This is the rear body cover of a four-wheeled rover. It keeps thrown soil off the chassis and carries the power button and a socket. One piece.

Datum: centre of the top plate's underside; y points rearward, z up, x to the right when looking rearward. The plate's rear edge is at y 292, with 14 mm corners; its sides run out from x ±150 at y 200 to ±159 at that edge. It has M3 threads at x ±138, y 180 and at x ±106, y 283, and the cover must come off with the plate in place: its screws come out from below, and it is drawn off rearward. A bulkhead 260 wide stands at y 250 to 253, with a lip under the plate to y 278. Ahead of it, below z −37, the suspension moves. Side covers end at y 160 above that level. Below it they run on to y 197, under the two front threads, and are taken off first. The wheels' inner faces are at x ±193.

The button has an M12 thread and sits at x −64, z −11. The socket has an M22 thread and sits at x 10, z −17. Both are fitted from outside with nuts behind, and are pushed and pulled by hand.

A single curved cover with mountings inside it suits sintered PA12: no mould, and bosses and ribs come with the shape. The wall is about 3 mm, and 2.5 at its thinnest.

The upper band follows the plate's square corners and starts 0.3 mm behind the side covers. Below z −37 everything ahead of y 258 is cut away for the suspension, and only a chin remains behind the bulkhead. It narrows from 216 to 104 mm toward the bottom.

Button and socket need a flat seat, so a panel 109 wide and 6 thick is set into the curve, with holes of 12.4 and 22.4 mm. Three raised ribs, each 3 mm wide and about 2.5 proud of the curve, run across the back and stop short of both bezels.

Four bosses, 9 high, stand under the plate's threads and are tied to the wall by ribs. Their 3.8 mm holes allow for uneven shrinkage. With the side covers off, the space under them is open, so the screws go in from below. The rear two bosses are 10 across, and fully round they would touch the bulkhead's lip at y 278, with no gap for tolerances. A flat on that side therefore keeps them 1 mm clear of it, and leaves 2.1 mm of wall beside the hole.

The model, in CadQuery:

```python
"""Tail shell. x and y are the brief's; z runs from the ground, and is 235 at the top plate's underside."""

from math import copysign
import cadquery as cq

WHEELBASE = 452
BAY = 48
BELLY_Z = 135
TOP_Z = 235
HULL = [(137, 100, 266, 30), (165, 128, 280, 40), (195, 147, 291, 45), (222, 153, 295, 47), (TOP_Z, 150, 292, 45)]  # z, half width, half length, corner
HULL_WALL, HULL_SPLIT, ARCH_Z, SHELL_GAP = 2.5, 160, 198, 0.3
TAIL_FLARE, TAIL_CORNER, RIB_L = (2, 5, 11, 11, 9), 14, 290  # the tail's corners stand out so far at each row
ARCH_END = 197
END_SCREWS = [(-138, 180), (138, 180), (-106, 283), (106, 283)]
SHELL_BOSS = 9
SHELL_HOLE = 3.8  # wide, as a printed shell shrinks unevenly
PANEL_Y, PANEL_T, LAMP_AT, SOCKET_AT, SOCKET_D = 295.5, 6, (-64, 224), (10, 218), 22  # the panel's outer face and thickness; x and z of the power button (LAMP_AT) and of the socket
BULKHEAD_LIP, LIP_GAP = 28, 1  # the lip's reach from the bulkhead's front face, and the rear bosses' gap to it
RAIL_X = 115
BULKHEAD_Y = WHEELBASE / 2 + BAY / 2


def block(x, y, z):
    """A box from low to high on each axis; one number is a width about 0."""
    (x0, x1), (y0, y1), (z0, z1) = [sorted(v) if isinstance(v, tuple) else (-v / 2, v / 2) for v in (x, y, z)]
    return cq.Workplane("XY", origin=(x0, y0, z0)).box(x1 - x0, y1 - y0, z1 - z0, centered=False)


def hull_plan(z, w, l, r, flare, wall=0):
    """A round nose, straight sides, and a tail that flares to square corners."""
    half = [(w + flare - wall, wall - l), (w - wall, -ARCH_END - 3), (w - wall, l - wall)]
    points = half + [(-x, y) for x, y in reversed(half)]
    return (
        cq.Sketch()
        .polygon([*points, points[0]])
        .vertices("<Y")
        .fillet(TAIL_CORNER - wall)
        .reset()
        .vertices(">Y")
        .fillet(r - wall)
        .reset()
        .moved(cq.Location((0, 0, z)))
    )


def hull(wall=0):
    """The body, from which nose, tail and sides are cut; with a wall, the room inside it."""
    rows = [(HULL[0][0] + wall, HULL[0][1] + 1.5, HULL[0][2] + 1, HULL[0][3]), *HULL[1:-1], (TOP_Z + 1, *HULL[-1][1:])] if wall else HULL
    plans = [hull_plan(*row, flare, wall and wall + 0.5) for row, flare in zip(rows, TAIL_FLARE)]
    return cq.Workplane("XY").placeSketch(*plans).loft(ruled=True)


def shell_bosses(body, points):
    """Bosses under the rim, each tied to the nearest wall by a rib. Their screws go in from below, so the cover comes off with the top plate in place."""
    seat = TOP_Z - SHELL_BOSS
    for x, y in points:
        top = cq.Workplane("XY", origin=(x, y, TOP_Z))
        body = body.union(top.circle(10 / 2).extrude(-SHELL_BOSS))
        if abs(x) > RAIL_X:
            body = body.union(block((x, copysign(HULL[-1][1] - 1, x)), (y - 3, y + 3), (seat, TOP_Z - 1)))
        else:
            body = body.union(block((x - 3, x + 3), (y, HULL[-1][2]), (seat, TOP_Z - 1)))
            body = body.cut(block((x - 5, x + 5), (BULKHEAD_Y, BULKHEAD_Y + BULKHEAD_LIP + LIP_GAP), (seat, TOP_Z)))  # a flat that clears the bulkhead's lip
        body = body.cut(cq.Workplane("XY", origin=(x, y, TOP_Z)).circle(SHELL_HOLE / 2).extrude(-SHELL_BOSS))
        body = body.cut(cq.Workplane("XY", origin=(x, y, seat)).circle(7 / 2).extrude(BELLY_Z - seat))
    return body


shell = hull().cut(hull(HULL_WALL)).rotate((0, 0, 0), (0, 0, 1), 180)
shell = shell.cut(block(400, (-400, HULL_SPLIT + SHELL_GAP), (0, 300)))
shell = shell.cut(block(400, (0, BULKHEAD_Y + 8), (0, ARCH_Z)))
for s in (-1, 1):
    shell = shell.cut(
        cq.Workplane("XZ")
        .polyline([(s * 52, 100), (s * 52, 150), (s * 108, ARCH_Z), (s * 200, ARCH_Z), (s * 200, 100)])
        .close()
        .extrude(400, both=True)
    )
for z in (205, 212, 219):
    shell = shell.union(block(RIB_L, (PANEL_Y - 4.5 + (z - 205) / 7, PANEL_Y - 0.5 + (z - 205) / 7), (z - 1.5, z + 1.5)))
flat = (LAMP_AT[0] - 15, SOCKET_AT[0] + 20)
shell = shell.union(block(flat, (PANEL_Y - PANEL_T, PANEL_Y), (200, TOP_Z)))
shell = shell.cut(block(flat, (PANEL_Y - PANEL_T - 3, PANEL_Y - PANEL_T), (201, TOP_Z)))
for (x, z), d in ((LAMP_AT, 12), (SOCKET_AT, SOCKET_D)):
    shell = shell.cut(cq.Workplane("XZ", origin=(x, PANEL_Y, z)).circle((d + 0.4) / 2).extrude(PANEL_T))
    shell = shell.cut(cq.Workplane("XZ", origin=(x, PANEL_Y, z)).circle((d + 10) / 2).extrude(-3))
shell = shell_bosses(shell, END_SCREWS)

result = shell
```
